We need the lower side cover of an indoor cart, on the side where it charges: it hides the wheels and carries a charging block that sprung brushes press inward with 40 N. With heights from the floor, and other sizes from the cart's middle, it hangs from a chassis rail whose underside is 170 mm up, with M6 threads 356 mm out at 0 and 400 mm forward and back; a door's lower flange rests above it and is located 394 mm out, 300 forward and back, through 6.6 mm holes. The block's back lies 412 mm out, centred 100 mm up and 250 back, with two M5 threads 70 mm apart lengthwise and a 22 mm cable neck between them, and the bumpers can be pushed in to 471 mm from the middle at both ends; 60 a year.

An L of 2 mm aluminium 5052-H32 does this with one bend: an upright face at 412 mm and a flange that reaches in under the rail to 340. It is laser-cut with all its holes, bent and powder-coated. Once the door is off, three screws from below free it when a wheel is to be changed.

The flange stands out 36 mm past the rail. Two M6 studs pressed in there locate the door, so the door needs no hinge.

At the block, the brushes' push bends the face about its upper edge: 40 N x 70 mm over some 200 mm of sheet gives 2,800 / (200 x 2² / 6) = 21 MPa. No stiffener is needed.

The face ends 35 mm above the floor. It is 932 mm long, so 5 mm remains to each bumper when that is pushed fully in. A 23 mm hole passes the block's neck.

CAD program (CadQuery, mm):

```python
"""Collector skirt."""

import cadquery as cq

BUMPER_Z = 35
TUBE = 40
FRAME_X = 356
LOW_Z = 190
FRAME_UNDER = LOW_Z - TUBE / 2
SKIRT_SCREW_Y = (-400, 0, 400)
COVER_T = 2
LATCH_Y = 300
DOOR_PIN_X = 394
SKIRT_X, SKIRT_Y, SKIRT_IN = 412, 466, 340
COLLECTOR_Y, COLLECTOR_Z, COLLECTOR_HOLES, COLLECTOR_GLAND = 250, 100, 70, 22
CLEAR = {3: 3.4, 4: 4.5, 5: 5.5, 6: 6.6, 8: 9, 10: 11}
SIDES = (-1, 1)


def make_skirt():
    inner_x, inner_z = SKIRT_X - COVER_T, FRAME_UNDER - COVER_T
    top = cq.Workplane("XY", origin=(0, 0, FRAME_UNDER))
    return (
        cq.Workplane("XZ")
        .polyline([
            (SKIRT_X, BUMPER_Z),
            (SKIRT_X, FRAME_UNDER),
            (SKIRT_IN, FRAME_UNDER),
            (SKIRT_IN, inner_z),
            (inner_x, inner_z),
            (inner_x, BUMPER_Z),
        ])
        .close()
        .extrude(SKIRT_Y, both=True)
        .edges(cq.selectors.NearestToPointSelector((inner_x, 0, inner_z)))
        .fillet(COVER_T)
        .edges(cq.selectors.NearestToPointSelector((SKIRT_X, 0, FRAME_UNDER)))
        .fillet(2 * COVER_T)
        .copyWorkplane(top)
        .pushPoints([(FRAME_X, y) for y in SKIRT_SCREW_Y])
        .circle(CLEAR[6] / 2)
        .cutBlind(-COVER_T)
        .copyWorkplane(top)
        .pushPoints([(DOOR_PIN_X, s * LATCH_Y) for s in SIDES])
        .circle(6 / 2)
        .cutBlind(-COVER_T)  # M6 clinch studs
    )


COLLECTOR_SCREWS = [(COLLECTOR_Y + s * COLLECTOR_HOLES / 2, COLLECTOR_Z) for s in SIDES]

front = cq.Workplane("YZ", origin=(SKIRT_X, 0, 0))

result = (
    make_skirt()
    .copyWorkplane(front)
    .pushPoints(COLLECTOR_SCREWS)
    .circle(CLEAR[5] / 2)
    .cutBlind(-COVER_T)
    .copyWorkplane(front)
    .pushPoints([(COLLECTOR_Y, COLLECTOR_Z)])
    .circle((COLLECTOR_GLAND + 1) / 2)
    .cutBlind(-COVER_T)
)
```
